A rubber skirt hangs round a carton gripper, and this part holds it along each long side. The skirt is 3 mm EPDM sheet, 368 mm tall. It lies against the edge of a plate 10 mm thick and 770 mm long, and bends round the plate's corners with a 10 mm radius. Datum is the middle of that edge. The edge has five M5 threads, 12 mm deep, at 0, ±160 and ±320 mm. The rubber should be squeezed by about 0.4 mm all along, so that it neither slips nor tears at the screws. Only the skirt's own weight and knocks from cartons load it. Fitters will handle it when they change a torn skirt. 1,200 a year.

Screws alone would tear the rubber at their holes, so a steel strip spreads their grip. It is 750 mm long and ends where the skirt begins to bend round the corners, because a flat strip can't press on a curve.

At 22 mm wide it overlaps the 10 mm plate edge by 6 mm above and below. A thickness of 3 mm is too little over the 160 mm between screws. EPDM of about 4 MPa, squeezed by 0.4 of its 3 mm over the 10 mm edge, pushes back with at least 5.3 N/mm, and this would bow such a strip by 5.3 × 160⁴ / (384 × 210,000 × 49.5) = 0.87 mm. So with 0.4 mm at the screws only about 0.1 mm would be left midway. The strip is therefore 12 mm thick, and takes M5x25 screws, which reach 10.4 mm into the plate. It bows by less than 0.1 mm, even if friction makes the rubber five times as stiff. The five holes are 5.5 mm, which lets M5 screws find their threads through the rubber.

Its outline is laser cut from S235 plate, which needs no tool and costs little, and the holes are drilled. DC01 sheet isn't made 12 mm thick. Fitters take hold of it, so the cut edges are brushed to a 0.3 mm break. This also spares the skirt a sharp edge, and the 2 mm corner radii do the same. Black powder coating keeps rust off.

The part in build123d (millimetres):

```python
"""Long skirt strip.

Drawn flat about its middle: x runs along the plate's edge and y up. The side on the rubber is z = 0, 2.6 mm out from the datum.
"""

import math
from typing import NamedTuple
from build123d import *

def polar(radius, angle, about=(0, 0)):
    return (about[0] + radius * math.cos(math.radians(angle)), about[1] + radius * math.sin(math.radians(angle)))


def grid(xs, ys):
    return tuple((x, y) for x in xs for y in ys)


def corners(x, y):
    return ((x, y), (-x, y), (-x, -y), (x, -y))


def right(y, at=(0, 0)):
    """A face that looks to the right, y from the middle plane."""
    return Plane((at[0], -y, at[1]), (1, 0, 0), (0, -1, 0))


def left(y, at=(0, 0)):
    return Plane((at[0], y, at[1]), (-1, 0, 0), (0, 1, 0))


def top(z, at=(0, 0)):
    return Plane((*at, z), (1, 0, 0), (0, 0, 1))


def front(x, at=(0, 0)):
    return Plane((x, *at), (0, 1, 0), (1, 0, 0))


def rear(x, at=(0, 0)):
    return Plane((x, *at), (0, -1, 0), (-1, 0, 0))


PITCH = {3: 0.5, 4: 0.7, 5: 0.8, 6: 1, 8: 1.25, 10: 1.5, 12: 1.75, 16: 2, 20: 1.5, 24: 3, 30: 2, 36: 2}
CLEAR = {3: 3.4, 4: 4.5, 5: 5.5, 6: 6.6, 8: 9, 10: 11, 12: 13.5, 16: 17.5, 24: 30}


class Holes(NamedTuple):
    """Like holes in one face. kind: drill, tap, ream, bore (a fitted seat) or sink (a spot face or counterbore)."""
    face: Plane
    spots: tuple
    d: float
    depth: float
    kind: str = "drill"
    through: bool = False

    def places(self, lift=0):
        return [self.face.location * Pos(x, y, lift) for x, y in self.spots]

    @property
    def pilot(self):
        """Diameter and depth of the drill that goes before a tap or reamer."""
        if self.kind == "tap":
            return round(self.d - PITCH[self.d] + 0.01, 1), self.depth + 3 * PITCH[self.d]
        return self.d - 0.3, self.depth + 0.5

    @property
    def lead_in(self):
        return {"bore": 1.0, "ream": 0.5}.get(self.kind, 0)


BRUSHED_BREAK = 0.3
ROOF = (770, 420)
ROOF_T = 10
ROOF_Z = -433
ROOF_R = 10
STRIP = (22, 12)  # width and thickness; the squeezed rubber would bow a thin strip between its screws
STRIP_AT = (0, ROOF_Z - ROOF_T / 2)
STRIP_TAPS = [*(Holes(side(ROOF[1] / 2, STRIP_AT), grid((-320, -160, 0, 160, 320), (0,)), 5, 12, "tap") for side in (right, left)),
              *(Holes(face, grid((-160, -30, 30, 160), (0,)), 5, 12, "tap") for face in (front(ROOF[0] / 2, STRIP_AT), rear(-ROOF[0] / 2, STRIP_AT)))]


def belt(circles):
    """The outline that runs anticlockwise round circles (x, y, radius); a negative radius is a hollow."""
    runs = []
    for a, b in zip(circles, (*circles[1:], circles[0])):
        heading = math.atan2(b[1] - a[1], b[0] - a[0]) + math.asin((a[2] - b[2]) / math.dist(a[:2], b[:2]))
        runs.append((polar(a[2], math.degrees(heading) - 90, a), polar(b[2], math.degrees(heading) - 90, b), (math.cos(heading), math.sin(heading))))
    with BuildSketch() as outline:
        with BuildLine():
            for (start, end, heading), following in zip(runs, (*runs[1:], runs[0])):
                Line(start, end)
                TangentArc(end, following[0], tangent=heading)
        make_face()
    return outline.sketch


def oblong(size, radius, at=(0, 0)):
    """A rectangle with round corners, as circles for belt()."""
    return tuple((at[0] + x, at[1] + y, radius) for x, y in corners(size[0] / 2 - radius, size[1] / 2 - radius))


def plate(circles, z, thickness, *holes):
    """A flat piece on height z; holes are (spots, diameter)."""
    with BuildPart() as flat:
        with BuildSketch(top(z)):
            add(belt(circles))
            for spots, d in holes:
                with Locations(*spots):
                    Circle(d / 2, mode=Mode.SUBTRACT)
        extrude(amount=thickness)
    return flat.part


def long_skirt_strip_blank():
    return plate(oblong((ROOF[0] - 2 * ROOF_R, STRIP[0]), 2), 0, STRIP[1], (STRIP_TAPS[0].spots, CLEAR[5]))


blank = long_skirt_strip_blank()
thickness = STRIP[1]
size = BRUSHED_BREAK

with BuildPart() as sheet:
    add(blank)
    across = {edge for edge in sheet.edges().filter_by(GeomType.LINE) if abs(edge.length - thickness) < 0.001}
    cuts = [face for face in sheet.faces() if across & set(face.edges())]
    chamfer([edge for face in cuts for edge in face.edges() if edge not in across], size)

result = sheet.part
```
